- Lies between a drone's battery pack and the flat metal tray above it; the pack must not slide or rub on screws.
- Datum: aircraft centre, nose toward -y. The pack is 65 mm wide and reaches from y = -74 to 94.
- The tray is about 54 mm wide.
- Four button heads, 5.7 mm across and 1.65 mm high, stand out of the tray at (±15.25, -31.25) and (±15.25, -0.75).
- Two more stand at (±18, -80).
- Straps pass through tray slots 22 mm long and 5 mm wide, centred at (±20, -64) and (±12, 82), and run outward from there.
- Two straps press pack and tray together. It stays on the tray when the pack is off.
- Rain and summer heat; 30 a year.

Rubber grips the pack and gives a little under the straps. EPDM stands weather. At 30 a year I cut it from self-adhesive sheet, so it needs no mould and stays on the tray.

It has to stand proud of the screw heads even when squeezed: 3 mm against 1.65 mm. The four heads above the pack sit in 8 mm holes. The front pair lies outside, because the pad begins at y = -74.

It is 46 mm wide and 166 mm long, so it supports the pack over almost its full length. At the straps it is cut away from each slot's inner edge outward, as otherwise the rubber would cover the slots. The cuts run out at the pad's ends and leave tongues 22 mm long, 35 mm wide in front and 19 mm at the rear. Corners have a 1.5 mm radius.

The part in CadQuery (millimetres):

```python
"""Tray pad. The pack's seat: it grips the pack, and keeps it off the heads of the tray's and the payload's screws."""

import math
import cadquery as cq

BOSS_D = 8
STRAP_Y = -64
TRAY_SLOT = (22, 5)
TRAY_SLOTS = [(20, STRAP_Y), (12, 82)]
PAD_W, PAD_T, PAD_ENDS, PAD_CORNER = 46, 3, (-74, 92), 1.5  # thicker than the screw heads beside it
PAYLOAD_Y, PAYLOAD_PITCH = -16, 30.5  # the spare payload stands on the tray, near the centre of thrust, on the usual 30.5 square of M3 screws
PAYLOAD_SCREWS = [(s * PAYLOAD_PITCH / 2, PAYLOAD_Y + t * PAYLOAD_PITCH / 2) for s in (-1, 1) for t in (-1, 1)]


def both_sides(half):
    """A closed outline from its +x half."""
    return [*half, *[(-x, y) for x, y in reversed(half)]]


notches = (  # notches for the straps
    cq.Workplane("XY")
    .pushPoints([(x + math.copysign((PAD_W - TRAY_SLOT[1]) / 2, x), y) for x, y in both_sides(TRAY_SLOTS)])
    .rect(PAD_W, TRAY_SLOT[0] + 2)
    .extrude(PAD_T)
)
screws = cq.Workplane("XY").pushPoints(PAYLOAD_SCREWS).circle(BOSS_D / 2).extrude(PAD_T)

pad = (
    cq.Workplane("XY")
    .moveTo(0, sum(PAD_ENDS) / 2)
    .rect(PAD_W, PAD_ENDS[1] - PAD_ENDS[0])
    .extrude(PAD_T)
    .cut(notches)
    .edges("|Z")
    .fillet(PAD_CORNER)
    .cut(screws)
)

result = pad
```
